As the output of a robot's wrist drive, this part gathers the force of three planet gears, whose hardened 4 mm pins stand on a 21.6 mm circle with the gears' mid-plane 4.6 mm from its inner face, and turns the next link with up to 18 N m. It runs in a crossed roller bearing of 35 × 46 × 5 mm; the link's face lies 13.5 mm beyond the bearing's inner side, with a recess 30 mm wide and 1.5 mm deep, six M3 screws and a 3 mm dowel on a 22 mm circle, and a separate sleeve that presses on the bearing's inner ring. Every gram here hangs at the end of an arm, and 180 are needed a year.

At the far end of an arm, weight rules out steel, so I turn the carrier from 7075-T6 bar.

A 2 mm flange, 38.7 mm across, backs the bearing's inner ring. The 35 mm seat stops 0.2 mm short of the ring's far side, so that the sleeve clamps the ring and not the carrier. A 30 mm hub goes on through the sleeve into the link's recess.

At 18 N m each pin carries 18 / (3 × 0.0108) = 556 N outside its hole. I let the holes run through the full 17 mm, which keeps the peak pressure in the aluminium near 46 N/mm². The pins end flush with the hub, where the link keeps them in.

Pins, screws and dowel share nearly one circle, so they are set 30° apart. A 12 mm hole, 14 mm deep, takes weight out of the middle and leaves a 3 mm floor.

CAD program (CadQuery, mm):

```python
"""Wrist planet carrier."""

import math
import cadquery as cq

PITCH = {2: 0.4, 2.5: 0.45, 3: 0.5, 4: 0.7, 5: 0.8, 6: 1, 8: 1.25, 10: 1.5, 12: 1.75}
TAP_DRILL = {2: 1.6, 2.5: 2.05, 3: 2.5, 4: 3.3, 5: 4.2, 6: 5, 8: 6.8, 10: 8.5, 12: 10.2}
LEAD_IN = 0.4
PILOT_PLAY = 0.04
END_PLAY = 0.2
THIN_RING_TIGHT = 0.01
PIN_TIGHT = 0.02
RECESS = 1.5

bearing, lip, flange_t = (35, 46, 5), 1.5, 2
module, sun_teeth, planet_teeth = 0.4, 18, 36
needle = (4, 8, 8)
plate, hub_d = 6, 30
out, dowel = (3, 22, 6), (3, 8)

# levels count from the drive's mounting face; the output points up
link_z = plate + 1
bearing_z = -lip - bearing[2]
carrier_z = bearing_z - flange_t
orbit = module * (sun_teeth + planet_teeth) / 2


def blind_hole(d, depth, r, deep):
    """A cutter with its mouth at z = 0: a finished bore, then a narrower drilled end with a 118 degree point."""
    tip = deep + r / math.tan(math.radians(59))
    return (
        cq.Workplane("XZ")
        .polyline([(0, 0), (d / 2, 0), (d / 2, -depth), (r, -depth), (r, -deep), (0, -tip)])
        .close()
        .revolve(360, (0, 0, 0), (0, 1, 0))
        .val()
    )


def tap(size, depth):
    """A blind thread, with its tap drill three pitches deeper."""
    return blind_hole(size, depth, TAP_DRILL[size] / 2, depth + 3 * PITCH[size])


def pin_seat(d, depth):
    """A blind reamed hole; the pin stops where the reamer did."""
    return blind_hole(d, depth, d / 2 - 0.1, depth + 1)


seat, hub, top = (bearing[0] + THIN_RING_TIGHT) / 2, (hub_d - PILOT_PLAY) / 2, link_z + RECESS
flange = bearing[0] / 2 + (bearing[1] - bearing[0]) / 6
shoulder = -lip - END_PLAY

part = (
    cq.Workplane("XY", origin=(0, 0, carrier_z))
    .circle(flange).extrude(flange_t)
    .faces("<Z").edges().chamfer(0.3)
    .faces(">Z").workplane().circle(seat).extrude(shoulder - bearing_z)
    .faces(">Z").edges().chamfer(LEAD_IN)
    .faces(">Z").workplane().circle(hub).extrude(top - shoulder)
    .faces(">Z").edges().chamfer(LEAD_IN)
)
part = part.faces(">Z").workplane().circle(round(2 * (orbit - needle[0] - 1)) / 2).cutBlind(-(top - carrier_z - 3))

# the pins are pressed flush with the output face, where the link keeps them in
part = (
    part.faces(">Z").workplane()
    .polarArray(orbit, 0, 360, 3).hole(needle[0] - PIN_TIGHT)
    .faces(">Z").edges(cq.selectors.RadiusNthSelector(0)).chamfer(LEAD_IN)
)

output_face = cq.Workplane("XY", origin=(0, 0, top))
dowel_seat = pin_seat(dowel[0], dowel[1] / 2)
thread = tap(out[0], 2 * out[0] + 3)
part = part.cut(
    output_face.polarArray(out[1] / 2, 60, 360, 1).eachpoint(lambda spot: dowel_seat.moved(spot), True)
)
part = part.cut(
    output_face.polarArray(out[1] / 2, 30, 360, out[2]).eachpoint(lambda spot: thread.moved(spot), True)
)

result = part
```
